- Carries an exchangeable energy meter inside a plastic box, and must be bonded to earth.
- Datum: centre of the rail's underside, x along it, z up.
- Meter: 72 mm wide, with a foot for the 35 x 7.5 mm rail of IEC 60715. It rests at z = 7.5; its hooks reach 1.5 mm behind the lips, in slots at least 1.1 mm high.
- Box: two bosses at x = ±12.5 take 3.5 x 8 mm screws with 6.6 mm heads. The side walls stand 75 mm apart.
- Earth bar: its top is at z = 0, with an M5 thread at x = 30. Screw head and spring washer are 10 mm across and 4.2 mm high together.
- Load: the meter, under 0.5 kg, so about 5 N.
- Outdoor box, splash-proof, -20 to +40 °C.
- Yearly need: 10,000.

The meter's foot fixes the section: a top-hat 35 mm wide and 7.5 mm high, of 1 mm sheet, with a trough 27 mm across outside. The lips then fit the slots of the hooks, 1.1 mm high or more.

I make it 73 mm long. That supports the whole 72 mm meter and leaves 1 mm to each side wall.

The trough is 6.5 mm deep inside, so the tallest screw head, 4.2 mm with its washer, stays clear of the meter. Two round 3.8 mm holes, 25 mm apart, locate the rail, and the heads bear all round them; the slots of ordinary rail would let it shift. A third hole, 5.3 mm, takes the earth screw and keeps 3.8 mm of metal to the rail's end.

Galvanised steel is stiff, conducts to the earth screw and resists damp. At 10,000 a year a progressive die pays: it pierces the holes, forms the bends at 0.8 mm inside radius and cuts the piece off.

The model, in CadQuery:

```python
"""Rail."""

import cadquery as cq

RAIL_W, RAIL_H, RAIL_T, TROUGH_W, RAIL_R = 35, 7.5, 1, 27, 0.8  # IEC 60715 top-hat rail
RAIL_L = 73
RAIL_HOLE = 3.8
RAIL_PITCH = 25
BOND_HOLE = 5.3
LINK_X = 30

wall, lip = (TROUGH_W - RAIL_T) / 2, RAIL_H - RAIL_T / 2
outer, inner = wall + RAIL_T / 2, wall - RAIL_T / 2


def is_bend(edge):
    """An edge along the rail, clear of the lips' free ends."""
    return abs(edge.Center().y) < RAIL_W / 2 - RAIL_T / 2


def is_inside(edge):
    """An edge on the inside of a bend."""
    return RAIL_T / 2 < edge.Center().z < lip


rail = (
    cq.Workplane("YZ")
    .polyline([
        (-RAIL_W / 2, RAIL_H - RAIL_T), (-outer, RAIL_H - RAIL_T), (-outer, 0),
        (outer, 0), (outer, RAIL_H - RAIL_T), (RAIL_W / 2, RAIL_H - RAIL_T),
        (RAIL_W / 2, RAIL_H), (inner, RAIL_H), (inner, RAIL_T),
        (-inner, RAIL_T), (-inner, RAIL_H), (-RAIL_W / 2, RAIL_H),
    ])
    .close()
    .extrude(RAIL_L / 2, both=True)
)
rail = rail.edges("|X").filter(lambda e: is_bend(e) and is_inside(e)).fillet(RAIL_R)
rail = rail.edges("|X").filter(lambda e: is_bend(e) and not is_inside(e)).fillet(RAIL_R + RAIL_T)

holes = (
    cq.Workplane("XY")
    .rarray(RAIL_PITCH, 1, 2, 1)  # plain rail: round holes locate it, and the screws' heads bear all round
    .circle(RAIL_HOLE / 2)
    .extrude(RAIL_T)
)
bond_hole = cq.Workplane("XY").center(LINK_X, 0).circle(BOND_HOLE / 2).extrude(RAIL_T)

result = rail.cut(holes).cut(bond_hole)
```
